Low down at the front of a tracked carrier, the left and right frame plates need a tie between them. It runs straight across, through round holes of 41.7 mm in four steel plates.

Measured from the machine's middle, the plates lie at ±257 to ±262 mm and ±338 to ±344.5 mm. A steel collar 9.5 mm thick with the same hole sits against the inner side of each inner plate. Outboard, the face of a turning wheel passes at ±377 mm. Plastic plugs close the ends, and their caps add 7 mm each.

When the whole machine rests on one front wheel, the tie may have to take 235 N m of bending on its own. It lives in mud and water. We build 20 a year, one in each.

The holes set the outside: tube of 41.275 mm leaves 0.4 mm of play, so it slides through all four plates and both collars in one go and lines them up for welding. The plates are steel, so the tube is S235.

With a 1.9 mm wall the section modulus is about 2,210 mm³. The 235 N m then gives 106 MPa, less than half the yield stress, even if the plates' other ties did nothing. A solid bar would only add mass.

It is sawn to 720 mm. Each end stands 15.5 mm proud of the outer plate, which leaves room for a weld all round. With its plug the end reaches 367 mm, 10 mm short of the wheel. There are no holes in it: the plugs keep mud out of the bore, and the outside is coated with the frame.

CAD program (build123d, mm):

```python
"""Cross tube. It lies along z with one end at z = 0; the machine's middle is at z = 360."""

from functools import cache
from build123d import *

tube_wall = 1.9
tube_d = 41.275
tube_l = 720


def turned(*profile, mode=Mode.ADD, at=Location()):
    """Revolves corners (diameter, z) about z; a third number chamfers that corner."""
    points = []
    for before, here, after in zip(profile[-1:] + profile[:-1], profile, profile[1:] + profile[:1]):
        a, b, c = (Vector(p[0] / 2, p[1]) for p in (before, here, after))
        points += [b + (p - b).normalized() * here[2] for p in (a, c)] if len(here) > 2 else [b]
    face = Face(Wire.make_polygon([(p.X, 0, p.Y) for p in points]))
    revolve(at * face, Axis.Z.located(at), mode=mode)


def ring(outside, inside, z0, z1, mode=Mode.ADD):
    turned((inside, z0), (outside, z0), (outside, z1), (inside, z1), mode=mode)


@cache
def make_round_tube(d, wall, length):
    with BuildPart() as part:
        ring(d, d - 2 * wall, 0, length)
    return part.part


result = make_round_tube(tube_d, tube_wall, tube_l)
```
